This part carries everything in a plug-in server power supply, 200,000 a year. In mm: x rearward from the case front, y right and z up from the middle of the underside. The bay allows y ±43.3; the connector allows x −2. The rear panel ends at x 196, the lid at z 39.

- Lid and panel have M3 threads behind the walls at (x, z): left (4.4, 18.6), (97.5, 33.5); right (4.4, 33.5), (62.7, 33.5), (162, 33.5), (191.6, 7.5), (191.6, 30); above the floor at x 191.6, y −38.3, −6.2.
- Board, underside z 4, M3 at (x, y): (6.2, 35.5), (6.2, −8), (42, −27), (73.5, 25.5), (109, 35), (117.3, −34.5), (172, −8). Earth: M4 at (183.5, −8).
- Fan: 40 square, behind x 166.7, centre (y 18.5, z 20.2).
- Left wall, z 19.5: 0.7 latch leaf, 4.7 holes at x 131, 146; barbs pass through at x 184.8–193.2, 5.5–9.4 above and below.
- Right wall: the bay's edge stops it at x 191.2.

Locked pull: 150 N.

An open channel lets the parts inside go in from above. It is galvanised steel DX51D, 0.8 thick, from a progressive die, which also forms the countersinks, collars and stop.

The bay leaves 0.3 mm a side, so screw heads must lie flush: the holes are coined to 5.2 countersinks. The same countersinks in the floor take flared standoffs, with a larger one for earth.

The fan reaches down to z 0.2, inside the floor's thickness, so the floor is cut away 41 wide from x 166.7 to the rear.

Two collars drawn from the left wall pass through the leaf and are flared over it. Each has 5.3 mm² of section, so 150 N shears them at 75 / 5.3 = 14 MPa. Two slots, 10 × 4.2, clear the barbs.

The stop is a bridge pressed 1.5 out of the right wall. Its sheared front edge at x 191.2 meets the bay squarely, and 1.2 of wall remains behind it. An open hem turns the floor's front edge inward.

CAD program (CadQuery, mm):

```python
"""Base."""

import cadquery as cq

LENGTH, WIDTH, HEIGHT = 196, 86, 39
T, BEND_R = 0.8, 0.8  # galvanised sheet and its inside radius
MID = HEIGHT / 2
SIDE = WIDTH / 2
INNER = SIDE - T
BACK = LENGTH - T
SINK_D, SINK_HOLE = 5.2, 4.1  # coined countersinks
HEM_W, HEM_R, HEM_L = 82, 0.65, 3.2
FRONT_SCREW_X, TAB_SCREW_Z, REAR_SCREW_X = 4.4, 33.5, 191.6
GRILLE_TABS = [(-1, 18.6, 28), (1, TAB_SCREW_Z, 36.4)]  # side, height of the screw, top of the tab
COVER_TABS = [(-1, 97.5), (1, 62.7), (1, 162)]  # side, x
PANEL_SCREWS_Z = [7.5, 30]
PANEL_SCREWS_Y = [-38.3, -6.2]
WALL_NOTCH_X, WALL_NOTCH_L, WALL_NOTCH_H = 161, 21, 2
WALL_HOLES = [(-1, 192.6, MID - 12), (-1, 192.6, MID + 12), (1, 174, 6)]  # side, x, z
WALL_HOLE_D = 2.4
STOP_X, STOP_L, STOP_W, STOP_H = 193, 9, 3.6, 1.5  # depth stop, a bridge whose sheared edge meets the bay; a strip of wall stays behind it
FAN_Y = 18.5
FAN_S = 40
FAN_T = 28
FAN_GAP = 0.5
FAN_FRONT = BACK - FAN_T - FAN_GAP
LEAF_T = 0.7
STAKES_X, STAKE_D, STAKE_H = [131, 146], 3.8, 1.2  # the wall's collars, flared over the leaf
BARB_SLOT_X, BARB_SLOT_Z, BARB_SLOT = 189.2, 7.6, (10, 4.2)
BOARD_SCREWS = [(6.2, 35.5), (6.2, -8), (42, -27), (73.5, 25.5), (109, 35), (117.3, -34.5), (172, -8)]
EARTH_AT = (183.5, -8)
EARTH_MORE = 1.4
UP = (True, True, False)

WALL_SCREWS = ([(side, FRONT_SCREW_X, z) for side, z, _ in GRILLE_TABS] + [(side, x, TAB_SCREW_Z) for side, x in COVER_TABS]
               + [(1, REAR_SCREW_X, z) for z in PANEL_SCREWS_Z])
FLOOR_SCREWS = [(REAR_SCREW_X, y) for y in PANEL_SCREWS_Y]


def on_wall(side, places):
    """Points on the outside of one wall, from places given as side, x, z."""
    plane = cq.Plane(origin=(0, side * SIDE, 0), xDir=(-side, 0, 0), normal=(0, side, 0))
    return cq.Workplane(plane).pushPoints([(-side * x, z) for s, x, z in places if s == side])


def under_floor(places):
    """Points on the underside of the floor."""
    plane = cq.Plane(origin=(0, 0, 0), xDir=(1, 0, 0), normal=(0, 0, -1))
    return cq.Workplane(plane).pushPoints([(x, -y) for x, y in places])


def countersinks(points, more=0):
    """What coined countersinks take from the sheet."""
    hole = points.circle((SINK_HOLE + more) / 2).extrude(-T)
    depth = (SINK_D - SINK_HOLE) / 2
    cone = cq.Solid.makeCone((SINK_D + more) / 2, (SINK_HOLE + more) / 2, depth, cq.Vector(0, 0, 0), cq.Vector(0, 0, -1))
    return hole.union(points.eachpoint(lambda loc: cone.moved(loc), True).combine())


def stop(y):
    """Trapezoid of the depth stop, standing on the given y."""
    return (
        cq.Workplane("YZ", origin=(STOP_X, y, MID))
        .polyline([(0, -STOP_L / 2), (STOP_H, -STOP_L / 2 + STOP_H), (STOP_H, STOP_L / 2 - STOP_H), (0, STOP_L / 2)])
        .close()
        .extrude(STOP_W / 2, both=True)
    )


channel = cq.Workplane("XY").box(LENGTH, WIDTH, HEIGHT, centered=(False, True, False)).edges("|X and <Z").fillet(BEND_R + T)
inside = (
    cq.Workplane("XY", origin=(0, 0, T))
    .box(LENGTH, 2 * INNER, HEIGHT, centered=(False, True, False))
    .edges("|X and <Z")
    .fillet(BEND_R)
)
base = channel.cut(inside)

# hem at the front of the floor
hem = (
    cq.Workplane("XZ")
    .moveTo(0, 0)
    .threePointArc((-T - HEM_R, T + HEM_R), (0, 2 * (T + HEM_R)))
    .lineTo(HEM_L, 2 * (T + HEM_R))
    .lineTo(HEM_L, T + 2 * HEM_R)
    .lineTo(0, T + 2 * HEM_R)
    .threePointArc((-HEM_R, T + HEM_R), (0, T))
    .close()
    .extrude(HEM_W / 2, both=True)
)
base = base.union(hem)

# the fan stands through the floor
fan_opening = (
    cq.Workplane("XY", origin=(LENGTH, FAN_Y, 0))
    .box(2 * (LENGTH - FAN_FRONT), FAN_S + 2 * FAN_GAP, T, centered=UP)
    .edges("|Z")
    .fillet(0.5)
)
base = base.cut(fan_opening)

wall_notch = (
    cq.Workplane("XZ", origin=(WALL_NOTCH_X, -INNER, HEIGHT))
    .box(WALL_NOTCH_L, 2 * WALL_NOTCH_H, T, centered=UP)
    .edges("|Y")
    .fillet(0.5)
)
base = base.cut(wall_notch)
for z in (MID - BARB_SLOT_Z, MID + BARB_SLOT_Z):
    barb_slot = (
        cq.Workplane("XZ", origin=(BARB_SLOT_X, -INNER, z))
        .box(*BARB_SLOT, T, centered=UP)
        .edges("|Y")
        .fillet(0.4)
    )
    base = base.cut(barb_slot)

for side in (-1, 1):
    base = base.cut(on_wall(side, WALL_HOLES).circle(WALL_HOLE_D / 2).extrude(-T))
    base = base.cut(countersinks(on_wall(side, WALL_SCREWS)))
base = base.cut(countersinks(under_floor(FLOOR_SCREWS + BOARD_SCREWS)))
base = base.cut(countersinks(under_floor([EARTH_AT]), EARTH_MORE))

base = base.union(stop(SIDE)).cut(stop(INNER))

stakes = cq.Workplane("ZX", origin=(0, -INNER, 0)).pushPoints([(MID, x) for x in STAKES_X])
flares = cq.Workplane("ZX", origin=(0, -INNER + LEAF_T, 0)).pushPoints([(MID, x) for x in STAKES_X])
base = (
    base.union(stakes.circle((STAKE_D + T) / 2).extrude(LEAF_T))
    .union(flares.circle(STAKE_D / 2 + 0.75).extrude((STAKE_H - LEAF_T) / 2))
    .cut(stakes.circle(STAKE_D / 2).extrude(STAKE_H, both=True))
)

result = base
```
